The main body of a 3.3 cc model airplane engine, which carries every other part. Datum: where shaft axis (X, forward) and cylinder axis (Z, up) cross. Millimetres.

- Beams 30 apart, tops at Z 0; four M3 bolts, 12.7 × 35.6 pattern.
- Main bush: 12.04 diameter, flange seat at X 9, front end at X 37.3; the propeller driver turns from X 37.5.
- Crank web: 24.2 diameter. Backplate: 24.7 spigot, joint face at X -12.4, four 3-48 screws on a 21.4 square.
- Cylinder: 18.2 skirt reaching down to Z 13.5, joint face at Z 37, 4-40 screws at X ±12.4.
- Cylinder ports start at Z 30.15: exhaust towards -Y, 4 high; transfer towards +Y, 3 high, fed from the crank chamber.
- Intake: 6.6 throat, leaning 20° forward from X 14.1, crossed 13.3 up by a 4 mm spraybar, waisted to 3.6 in the throat and clamped over 13.4.
- Load: 626 N along the cylinder at each firing; hot, oily fuel.
- 20,000 a year.

Ducts, trough, lugs and intake in one piece, 20,000 times a year, call for a pressure die casting in A380. It parts on the plane through both axes, with slides for the hollows. Flat outer faces along the pull have 1.5° of draft, and machined seats carry 0.5 mm of stock.

The barrel is 28.6 mm, which clears each beam by 0.7 mm and leaves a 1.9 mm wall round the 24.8 mm chamber. The lug seats are milled in to Y ±14.5, which gives 0.5 mm of clearance on each side: milled only from Y ±15, they would leave a cast step inside them, 0.7 mm high, that touches both beams. The bush seat is bored to 12.00 mm for a 0.04 mm press fit. The skirt seat is 18.25 mm, so the cylinder slides in.

The transfer trough is open at the deck so that its slide can pull upwards; the cylinder's joint closes it. Its bulge keeps a 1.7 mm wall. The exhaust duct widens outwards to a stack with a 5.5 mm bridge, which has a 3-48 hole for a flap's screw. Posts under the deck give the two cylinder screws 7 mm of thread. A horn behind the intake and a gusset under the nose tie both to the body.

The model, in CadQuery:

```python
"""Crankcase."""

import math
import cadquery as cq

INCH = 25.4
DRAFT = 1.5
STOCK = 0.5  # on cast faces that are machined
UNC_4 = (0.112 * INCH, INCH / 40)
UNC_3 = (0.099 * INCH, INCH / 48)
TAP_DRILL_4, TAP_DRILL_3 = 2.25, 2
CASE_D, CASE_REAR, CASE_FRONT = 28.6, -12.4, 11.5
BOSS_SQUARE, BOSS_R, REAR_BOSS_END, FRONT_BOSS_END = 26.4, 2.5, -3.3, 4.1
LUG_T, LUG_REAR = 3.5, -10.3
LUG_SPAN, LUG_SEAT = 43, 14.5  # for beams 30 apart, with 0.5 clear on each side
MOUNT_D, MOUNT_PITCH = 3.2, (12.7, 35.6)  # for 4-40 or M3 bolts
NOSE_ROOT_D, NOSE_D, NOSE_END, NOSE_EDGE, NOSE_BLEND = 17.3, 16.8, 37, 0.8, 2
GUSSET = (10.2, -5), (10.2, -14.5), (30, -7.4), (30, -5)  # x, z
TOWER_D, COLLAR_D, COLLAR_Z, DECK = 22, 29.2, (27.5, 30.5), 37
POST_D, POST_Z = 5.4, 25.8
STACK_Y, STACK_Z, STACK, STACK_WALL, BRIDGE_W = -21, 31.7, (27.6, 8.7), 1.15, 5.5
DUCT_END_Y, DUCT_END = -3, (15, 5.2)
GALLERY_D, GALLERY_H, GALLERY_Y = 16, 5, -4.5  # joins both ducts behind the bridge
PIVOT_TAPPED, PIVOT_DRILLED, PIVOT_SINK = 4.5, 6, 3.2  # 3-48 hole for an exhaust flap's screw
INTAKE_X, INTAKE_TILT, INTAKE_D, INTAKE_TOP = 14.1, 20, 12.2, 17.5
THROAT_D, MOUTH_D, MOUTH_ANGLE = 6.6, 8.6, 60  # the venturi, 11.7 mm2 clear beside the spraybar
SPRAYBAR_HOLE, SPRAYBAR_SINK, SPRAYBAR_AT, SPRAYBAR_BOSS, SPRAYBAR_SPAN = 4.1, 4.5, 13.3, 5.8, 13.4
HORN = (-5, 8), (-5, 25), (-13.5, 25), (-8, 8)  # across and along the intake
HORN_T, GUSSET_T = 5, 2.6
SPOTFACE_D, SPOTFACE_AHEAD = 16, 1.2
CHAMBER_D, CHAMBER_END, BUSH_SEAT_D, SKIRT_SEAT_D, SEAT_FLOOR = 24.8, 9, 12, 18.25, 7.5
TROUGH_Y, TROUGH_Z, TROUGH_D, TROUGH_WALL = 6.3, 12, 10.8, 1.7  # transfer passage
BACK_SCREW_PITCH, HEAD_SCREW_R = 21.4, 12.4
BACK_TAPPED, BACK_DRILLED, DECK_TAPPED, DECK_DRILLED = 5.7, 6.6, 7, 8
CORNERS = (1, 1), (-1, 1), (-1, -1), (1, -1)
BACK_SCREWS = [(y * BACK_SCREW_PITCH / 2, z * BACK_SCREW_PITCH / 2) for y, z in CORNERS]
LONG_SCREWS = [(HEAD_SCREW_R, 0), (-HEAD_SCREW_R, 0)]
MOUNT_HOLES = [(x * MOUNT_PITCH[0] / 2, y * MOUNT_PITCH[1] / 2) for x, y in CORNERS]
INTAKE = cq.Plane((INTAKE_X, 0, 0), (1, 0, 0), (0, 0, 1)).rotated((0, INTAKE_TILT, 0))
INTAKE_SIDE = cq.Plane(INTAKE.origin, INTAKE.xDir, (0, -1, 0))


def lean(depth, angle=DRAFT):
    return depth * math.tan(math.radians(angle))


def drilled(d, depth):
    """A blind hole from z = 0 down, with the drill's 118 degree point."""
    return (
        cq.Workplane("XZ")
        .polyline([(0, 0), (0, -depth - lean(d / 2, 31)), (d / 2, -depth), (d / 2, 0)])
        .close()
        .revolve(360, (0, 0, 0), (0, 1, 0))
    )


def tapped(d, depth, drill_d, drill_depth):
    return cq.Workplane().circle(d / 2).extrude(-depth).union(drilled(drill_d, drill_depth))


def rounded(points, corner, r):
    """A polygon with one of its corners rounded."""
    return (
        cq.Sketch()
        .polygon([*points, points[0]])
        .vertices(cq.selectors.NearestToPointSelector((*points[corner], 0)))
        .fillet(r)
    )


def drawn_out(outline, half_width):
    """An outline on the crankcase's parting plane, drawn out to both sides with draft."""
    wire = outline.ctx.popPendingWires()[0]
    end = wire.offset2D(-lean(half_width), "intersection")[0]
    right, left = [
        cq.Solid.makeLoft([wire, end.translate(cq.Vector(0, y, 0))]) for y in (-half_width, half_width)
    ]
    return cq.Workplane(obj=right).union(cq.Workplane(obj=left))


def cast_block(outline, half_width, edge_r):
    """A drawn out outline with its edges rounded, except on the parting plane."""
    return (
        drawn_out(outline, half_width)
        .edges()
        .filter(lambda e: abs(e.Center().y) > 0.1)
        .fillet(edge_r)
    )


def blend(body, part, r):
    """Joins a part to the body and fillets the edges where they meet, below the top of the casting."""
    joined = body.union(part)
    old = body.edges().vals() + part.edges().vals()
    seams = cq.Compound.makeCompound(joined.edges().vals()).cut(*old).Edges()
    return joined.newObject([e for e in seams if e.Center().z < DECK + STOCK - 0.01]).fillet(r)


def trough(wall=0.0):
    """The transfer passage, or with a wall the bulge round it."""
    r, high = TROUGH_D / 2 + wall, DECK + STOCK - TROUGH_Z
    half = [(0, TROUGH_Z - r), (r - lean(r), TROUGH_Z - r), (r + lean(high), DECK + STOCK), (0, DECK + STOCK)]
    return (
        cq.Workplane("XZ", origin=(0, TROUGH_Y, 0))
        .placeSketch(rounded(half, 1, r - 1))
        .revolve(360, (0, 0, 0), (0, 1, 0))
    )


def exhaust_ducts():
    ducts = (
        cq.Workplane("XZ", origin=(0, STACK_Y, STACK_Z))
        .slot2D(*[s - 2 * STACK_WALL for s in STACK])
        .workplane(offset=STACK_Y - DUCT_END_Y)
        .slot2D(*DUCT_END)
        .loft()
    )
    grow = 2 * lean(-STACK_Y)
    bridge = (
        cq.Workplane("XZ", origin=(0, STACK_Y, STACK_Z))
        .rect(BRIDGE_W, STACK[1])
        .workplane(offset=STACK_Y)
        .rect(BRIDGE_W + grow, STACK[1] + grow)
        .loft()
    )
    return (
        ducts.cut(bridge)
        .edges()
        .filter(lambda e: e.Length() > -STACK_Y / 2 and abs(e.Center().x) < BRIDGE_W - 2)
        .fillet(0.5)
    )


def nose():
    """The main bearing's housing with the intake stub and the bosses for the spraybar."""
    half = [(0, 0), (NOSE_END, 0), (NOSE_END, NOSE_D / 2), (0, NOSE_ROOT_D / 2)]
    housing = cq.Workplane().placeSketch(rounded(half, 2, NOSE_EDGE)).revolve(360, (0, 0, 0), (1, 0, 0))
    stub = (
        cq.Workplane(INTAKE_SIDE)
        .polyline([(0, 1), (-INTAKE_D / 2, 1), (-INTAKE_D / 2, INTAKE_TOP + STOCK), (0, INTAKE_TOP + 2 * STOCK)])
        .close()
        .revolve(360, (0, 0, 0), (0, 1, 0))
    )
    housing = blend(housing, stub, 0.8)
    r = SPRAYBAR_BOSS / 2 + lean(SPRAYBAR_SPAN / 2)
    top = INTAKE_TOP + STOCK + 0.2
    outline = (
        cq.Workplane(INTAKE_SIDE)
        .moveTo(-r, top)
        .lineTo(-r, SPRAYBAR_AT)
        .threePointArc((0, SPRAYBAR_AT - r), (r, SPRAYBAR_AT))
        .lineTo(r, top)
        .close()
    )
    return housing.union(drawn_out(outline, SPRAYBAR_SPAN / 2))


def case_body():
    """The outside of the crankcase as it is cast, with stock on rear face, deck, lug seats and intake."""
    far = 20
    # Barrel with four corner bosses at each end, and the mounting lugs
    body = cq.Workplane().cylinder(2.5 * far, CASE_D / 2).rotate((0, 0, 0), (0, 1, 0), 90)
    for x0, x1 in ((-far, REAR_BOSS_END), (FRONT_BOSS_END, far)):
        outline = (
            cq.Workplane("XZ")
            .center((x0 + x1) / 2, 0)
            .rect(x1 - x0, BOSS_SQUARE + 2 * lean(BOSS_SQUARE / 2))
        )
        body = blend(body, cast_block(outline, BOSS_SQUARE / 2, BOSS_R), 1.2)
    grow = lean(LUG_SPAN / 2)
    outline = (
        cq.Workplane("XZ")
        .center(LUG_REAR - grow, -STOCK - grow)
        .rect(far - LUG_REAR, LUG_T + STOCK + 2 * grow, centered=False)
    )
    body = blend(body, cast_block(outline, LUG_SPAN / 2, 1), 0.6)
    outline = cq.Workplane("XZ").center(CASE_FRONT - 2 * far, 0).rect(4 * far, 4 * far)
    body = (
        body.intersect(drawn_out(outline, LUG_SPAN))
        .edges()
        .filter(lambda e: e.BoundingBox().xmin > CASE_FRONT - 1 and e.BoundingBox().ylen > 0.01)
        .fillet(0.8)
    )
    body = body.cut(
        cq.Workplane("YZ", origin=(CASE_REAR - STOCK, 0, 0)).rect(4 * far, 4 * far).extrude(-2 * far)
    )

    # Cylinder tower with its collar, the posts for the long screws and the transfer bulge
    half = [(0, 0), (TOWER_D / 2 - 0.2, 0), (TOWER_D / 2, COLLAR_Z[0]), (COLLAR_D / 2, COLLAR_Z[1]),
            (COLLAR_D / 2, DECK + STOCK), (0, DECK + STOCK)]
    tower = cq.Workplane("XZ").placeSketch(rounded(half, 3, 2)).revolve(360, (0, 0, 0), (0, 1, 0))
    body = blend(body, tower, 0.9)
    body = blend(body, trough(TROUGH_WALL), 0.8)
    posts = (
        cq.Workplane(origin=(0, 0, POST_Z))
        .pushPoints(LONG_SCREWS)
        .circle(POST_D / 2)
        .extrude(DECK + STOCK - POST_Z)
        .edges("<Z")
        .fillet(POST_D / 2 - 0.3)
    )
    body = blend(body, posts, 0.5)

    # Exhaust stack
    stack = (
        cq.Workplane("XZ", origin=(0, STACK_Y, STACK_Z))
        .slot2D(*STACK)
        .workplane(offset=STACK_Y)
        .slot2D(*[s + 2 * lean(-STACK_Y) for s in STACK])
        .loft()
    )
    body = blend(body, stack, 0.5)
    body = body.faces(cq.selectors.NearestToPointSelector((0, STACK_Y, STACK_Z))).edges().fillet(0.3)

    # Nose, the horn behind the intake and the gusset underneath
    body = body.union(nose())
    body = body.union(cast_block(cq.Workplane(INTAKE_SIDE).polyline(HORN).close(), HORN_T / 2, 0.7))
    body = blend(body, cast_block(cq.Workplane("XZ").polyline(GUSSET).close(), GUSSET_T / 2, 0.7), 0.6)

    # The nose blends into the front wall
    root = (CASE_FRONT - 0.4, NOSE_D / 2 - 0.1)
    foot, toe = (root[0], root[1] + NOSE_BLEND), (root[0] + NOSE_BLEND, root[1])
    r = 1.5 * NOSE_BLEND
    sagitta = r - math.sqrt(r**2 - NOSE_BLEND**2 / 2)
    inward = NOSE_BLEND / 2 - sagitta / math.sqrt(2)
    ring = (
        cq.Workplane()
        .moveTo(*toe)
        .lineTo(*root)
        .lineTo(*foot)
        .threePointArc((root[0] + inward, root[1] + inward), toe)
        .close()
        .revolve(360, (0, 0, 0), (1, 0, 0))
    )
    return body.union(ring)


case = case_body().cut(trough()).cut(exhaust_ducts())

# Rear face, crank chamber, bush seat
rear = cq.Workplane("YZ", origin=(CASE_REAR, 0, 0))
case = case.cut(rear.circle(0.7 * CASE_D).extrude(-2 * STOCK))
case = case.cut(rear.circle(CHAMBER_D / 2).extrude(CHAMBER_END - CASE_REAR))
case = case.cut(rear.circle(BUSH_SEAT_D / 2).extrude(2 * NOSE_END))
back_hole = tapped(UNC_3[0], BACK_TAPPED, TAP_DRILL_3, BACK_DRILLED).rotate((0, 0, 0), (0, 1, 0), -90)
for y, z in BACK_SCREWS:
    case = case.cut(back_hole.translate((CASE_REAR, y, z)))

# Deck, cylinder seat, exhaust gallery
case = case.cut(cq.Workplane(origin=(0, 0, DECK)).circle(CASE_D).extrude(2 * STOCK))
case = case.cut(cq.Workplane(origin=(0, 0, SEAT_FLOOR)).circle(SKIRT_SEAT_D / 2).extrude(DECK))
case = case.cut(cq.Workplane(origin=(0, GALLERY_Y, STACK_Z)).cylinder(GALLERY_H, GALLERY_D / 2))
deck_hole = tapped(UNC_4[0], DECK_TAPPED, TAP_DRILL_4, DECK_DRILLED)
for x, y in LONG_SCREWS:
    case = case.cut(deck_hole.translate((x, y, DECK)))

# Lug seats on the shaft's centre line, mounting holes
case = case.cut(cq.Workplane().rarray(1, 2 * LUG_SEAT + 10, 1, 2).rect(CASE_D, 10).extrude(-2))
case = case.cut(cq.Workplane().pushPoints(MOUNT_HOLES).cylinder(3 * LUG_T, MOUNT_D / 2))

# Venturi, spraybar hole, flap pivot
intake_top = cq.Workplane(cq.Plane(INTAKE.toWorldCoords((0, 0, INTAKE_TOP)), INTAKE.xDir, INTAKE.zDir))
case = case.cut(intake_top.moveTo(SPOTFACE_AHEAD, 0).circle(SPOTFACE_D / 2).extrude(INTAKE_TOP))
case = case.copyWorkplane(intake_top).cskHole(THROAT_D, MOUTH_D, MOUTH_ANGLE, INTAKE_TOP)
for side in (1, -1):
    boss_end = cq.Plane(
        INTAKE_SIDE.toWorldCoords((0, SPRAYBAR_AT, side * SPRAYBAR_SPAN / 2)), INTAKE.xDir, (0, -side, 0)
    )
    case = case.copyWorkplane(cq.Workplane(boss_end)).cskHole(
        SPRAYBAR_HOLE, SPRAYBAR_SINK, 90, SPRAYBAR_SPAN / 2
    )
stack_end = cq.Workplane("XZ", origin=(0, STACK_Y, STACK_Z))
case = case.copyWorkplane(stack_end).cskHole(UNC_3[0], PIVOT_SINK, 90, PIVOT_TAPPED)
case = case.cut(
    drilled(TAP_DRILL_3, PIVOT_DRILLED).rotate((0, 0, 0), (1, 0, 0), 90).translate((0, STACK_Y, STACK_Z))
)

result = case
```
